Background: the top of a low cart that drives under pallets, 400 a year, in dry warehouses. This part closes the middle of it over drives and electronics. It carries no pallet.

Positions are across and along, from the cart's middle:
- It lies on the frame's top edges and flanges. M4 threads are ready at (±226, ±558), (190, -132) and (190, 273), in a welded frame.
- Moving decks pass up and down at 311 each side. The cart's end faces are at ±582.5.
- The battery's lid, 175 x 365, centred at (194, 70.5), lifts out through it.
- Four sensors look up at (±150, ±542.5) through openings 54 x 13. Their screws, 68 apart across the cart, must be reachable from above.
- Nothing may stand more than 8 above the seat, screw heads included.

With no pallet load and only 8 mm of height, a flat sheet is enough. I use 1.9 mm DC01, laser-cut and powder coated. Under M4 button heads the whole stands 4.1 above its seat.

It is 619 wide, which leaves 1.5 to each moving deck, and 1148 long, 8.5 short of each end face. The battery window is 178 x 368, a 1.5 gap all round the lid. It leaves only a narrow strip on the right, which rests on the frame. The two inner screws sit 18.5 beyond the window's ends and hold the sheet down where the window weakens it.

The sensor slots are 80 x 20. That is longer than the view needs, but it uncovers both of each sensor's screws. Screw holes are 5.5 for M4, to take up the welded frame's error.

CAD program (CadQuery, mm):

```python
"""Cover."""

import cadquery as cq

T2 = 1.9
BODY = 1165
CROSS_YS = (-402, -115, 256)
COVER_W, COVER_L = 619, 1148
COVER_X, COVER_Y, CROSS_SCREW, COVER_HOLE = 226, 558, (190, 17), 5.5
PALLET_X = 150
PALLET_Y = 40
PALLET_SLOT = (80, 20)
PACK_W = 175
PACK_AT = (194, 70.5)
HATCH_L = 365
HATCH_GAP = 1.5
BOTH = (-1, 1)


def grid(centre, across, high=0):
    """Two or four points about a centre."""
    return [(centre[0] + i * across / 2, centre[1] + k * high / 2) for i in (BOTH if across else (0,)) for k in (BOTH if high else (0,))]


def windows(w, h, r, points):
    return cq.Workplane("XY").pushPoints(points).rect(w, h).extrude(T2).edges("|Z").fillet(r)


COVER_SCREWS = grid((0, 0), 2 * COVER_X, 2 * COVER_Y) + [(CROSS_SCREW[0], CROSS_YS[1] - CROSS_SCREW[1]), (CROSS_SCREW[0], CROSS_YS[2] + CROSS_SCREW[1])]

result = (
    cq.Workplane("XY")
    .rect(COVER_W, COVER_L)
    .extrude(T2)
    .edges("|Z")
    .fillet(2)
    .cut(windows(PACK_W + 2 * HATCH_GAP, HATCH_L + 2 * HATCH_GAP, 3, [PACK_AT]))
    .cut(windows(*PALLET_SLOT, 2, grid((0, 0), 2 * PALLET_X, BODY - 2 * PALLET_Y)))
    .faces(">Z")
    .workplane(origin=(0, 0, 0))
    .pushPoints(COVER_SCREWS)
    .hole(COVER_HOLE)
)
```
